- Two of these hold the lower plate of a drone's training pod at a fixed distance under its floor; 240 a year.
- Datum: the tie's axis, on top of the lower plate.
- Lower plate: 3 mm thick, 5.5 mm hole, M5 x 12 screw from below.
- Floor: underside at 98 mm, 4 mm thick, 5.5 mm hole, M5 x 12 screw from above.
- Six plastic tubes stand between the plates, cut 0.4 mm short. The ties, not the tubes, must set the distance.
- The nearest collar on a tube comes to 16 mm from the axis.
- Load: about 6 N of pull each in flight, and knocks on the lower plate in handling.
- Outdoors, light rain.

Flight pull is trivial; the tie is sized for its threads and for knocks. A plain round pillar does it, turned from 6061 bar, faced to 98 mm and tapped M5 at both ends. Metal ends don't creep under the screws, so the distance stays and the tubes remain unloaded.

At 12 mm diameter there are 3.5 mm of wall round the thread and a broad ring for each plate to bear on, and 10 mm stay free to the nearest collar. The holes are 16 mm deep. A 12 mm screw enters 9 mm through the lower plate and 8 mm through the floor, so it never bottoms. Both ends are alike, with a 0.3 mm chamfer, and the tie can go in either way up.

The part in build123d (millimetres):

```python
"""Pod tie."""

from functools import cache
from build123d import *

POD_FLOOR_Z = 184
POD_LOW_Z = 83
POD_LOW_T = 3
TIE_D = 12
PILLAR_TAP = (5, 16)
UP = (Align.CENTER, Align.CENTER, Align.MIN)
CUT = Mode.SUBTRACT
Z = Vector(0, 0, 1)


def at(point, way=Z):
    """A place whose z axis points along way."""
    return Plane(tuple(point), z_dir=tuple(way)).location


def rods(points, way, d, length, mode=Mode.ADD):
    with Locations(*[at(p, way) for p in points]):
        Cylinder(d / 2, length, align=UP, mode=mode)


def holes(points, way, d, depth):
    rods(points, way, d, depth, CUT)


def pillar(d, length, thread, depth):
    with BuildPart() as part:
        Cylinder(d / 2, length, align=UP)
        chamfer(part.edges().filter_by(GeomType.CIRCLE), 0.3)
        holes([(0, 0, 0)], Z, thread, depth)
        holes([(0, 0, length)], -Z, thread, depth)
    return part.part


TIE_L = POD_FLOOR_Z - POD_LOW_Z - POD_LOW_T


@cache
def make_pod_tie():
    return pillar(TIE_D, TIE_L, *PILLAR_TAP)


result = make_pod_tie()
```
